Four motor leads come out through the top of a round housing, and this part has to seal them and the opening against dust and spray (IP43). Heights are above the motor's axis.

The leads are 2 mm thick and lie side by side at 2.1 mm pitch. The housing is 86 mm in diameter, and its opening is a notch 12 mm wide and 5.2 long. From the notch's front edge forward, the housing is only 85.5 in diameter. A rigid cover is screwed down over it: underside at 49.2, top at 51.2, with a round hole of 11.8 mm on the leads' centre line. Under the cover there are 16.4 mm free across and 12.8 along. A loose sleeve, 10 mm outside, protects the leads from the cover upward and has to be held. The housing gets warm. 20,000 a year.

Sealing round leads, notch and cover at once takes something soft, so the bush is moulded EPDM.

Its pad is 15.4 x 12.6 mm, with an underside curved to the housing. Free, it reaches 50.5, but the cover's underside is at 49.2. Tightening the cover squeezes it by 1.3 mm, onto the housing and round the leads; in front of the notch, where the housing lies 0.25 lower, 1.05 remain. The leads pass through one slot 1.6 mm wide, a fifth less than their thickness. It grips them, but its flat walls alone would leave up to about 0.5 mm² open between each two round leads, at three places, and water or dust in the sleeve could pass there into the motor. So a layer of soft butyl sealant, 2 mm deep or about 0.13 cm³, closes the socket's floor round and between the leads; its grade mustn't run when the housing is warm. It goes in through a nozzle once the cover is screwed down. The leads lie only 0.1 mm apart, so they are parted above the slot while it is pressed in. A tongue of 12 x 5.2 mm fills the notch down to 39.5.

An 11.8 mm neck fills the cover's hole. Above it a 13 mm collar, 1.4 high, laps over the rim, and it is soft enough to be pushed through. From 45.5 upward the passage opens to a 10 mm socket. The sealant fills it to 47.5, and the sleeve is glued into the 5.1 mm above.

The part in FreeCAD (millimetres):

```python
"""Lead bush. Drawn higher than its room, so that the cover squeezes it onto the body and round the leads."""

import FreeCAD as App
import Part
from FreeCAD import Vector

BODY_D = 86
CAST_FILLET = 1.2
LEAD_NOTCH_WIDTH, LEAD_NOTCH_DEPTH = 12, 5.2
LEAD_ROW = (-1.5, -0.5, 0.5, 1.5)
OUTLET_TOP = 51.2
OUTLET_WALL = 2
COLLAR_BEAD_D, COLLAR_BEAD_HEIGHT, BEAD_CROWN, BEAD_FOOT = 13, 1.4, 0.8, 0.5
BUSH_NECK, BUSH_WIDTH, BUSH_LENGTH, BUSH_SQUEEZE, BUSH_SOCKET, TONGUE_FOOT = 11.8, 15.4, 12.6, 1.3, 45.5, 39.5
LEAD_SLOT = 1.6  # a fifth narrower than the leads, which it grips
LEAD_PITCH = 2.1
HOSE_D = 10


def rounded_block(width, length, radius, bottom, top):
    """A block centred on the z axis, with its upright edges filleted."""
    block = Part.makeBox(width, length, top - bottom, Vector(-width / 2, -length / 2, bottom))
    return block.makeFillet(radius, [e for e in block.Edges if e.BoundBox.ZLength > 0.01])


def bush_passage():
    """A slot that grips the four leads side by side, and over it the socket of the sleeve, whose lowest 2 mm take sealant."""
    x = (len(LEAD_ROW) - 1) * LEAD_PITCH / 2
    r = LEAD_SLOT / 2
    z = TONGUE_FOOT
    outline = Part.Wire([
        Part.LineSegment(Vector(-x, -r, z), Vector(x, -r, z)).toShape(),
        Part.Arc(Vector(x, -r, z), Vector(x + r, 0, z), Vector(x, r, z)).toShape(),
        Part.LineSegment(Vector(x, r, z), Vector(-x, r, z)).toShape(),
        Part.Arc(Vector(-x, r, z), Vector(-x - r, 0, z), Vector(-x, -r, z)).toShape(),
    ])
    slot = Part.Face(outline).extrude(Vector(0, 0, BUSH_SOCKET - TONGUE_FOOT))
    socket = Part.makeCylinder(HOSE_D / 2, crown - BUSH_SOCKET, Vector(0, 0, BUSH_SOCKET))
    return slot.fuse(socket)


crown = OUTLET_TOP + COLLAR_BEAD_HEIGHT

# Pad on the housing, and a tongue in its notch
pad = rounded_block(BUSH_WIDTH, BUSH_LENGTH, OUTLET_WALL, TONGUE_FOOT, OUTLET_TOP - OUTLET_WALL + BUSH_SQUEEZE)
pad = pad.cut(Part.makeCylinder(BODY_D / 2, 2 * BUSH_LENGTH, Vector(0, -BUSH_LENGTH, 0), Vector(0, 1, 0)))
tongue = rounded_block(LEAD_NOTCH_WIDTH, LEAD_NOTCH_DEPTH, CAST_FILLET, TONGUE_FOOT, BUSH_SOCKET)

# Neck and collar
neck = Part.makeCylinder(BUSH_NECK / 2, OUTLET_TOP - BUSH_SOCKET, Vector(0, 0, BUSH_SOCKET))
bead = Part.makeCylinder(COLLAR_BEAD_D / 2, COLLAR_BEAD_HEIGHT, Vector(0, 0, OUTLET_TOP))
bead = bead.makeFillet(BEAD_FOOT, [e for e in bead.Edges if abs(e.CenterOfMass.z - OUTLET_TOP) < 0.001])
bead = bead.makeFillet(BEAD_CROWN, [e for e in bead.Edges if abs(e.CenterOfMass.z - crown) < 0.001])

bush = pad.multiFuse([tongue, neck, bead]).removeSplitter()
result = bush.cut(bush_passage()).removeSplitter()
Part.show(result)
```
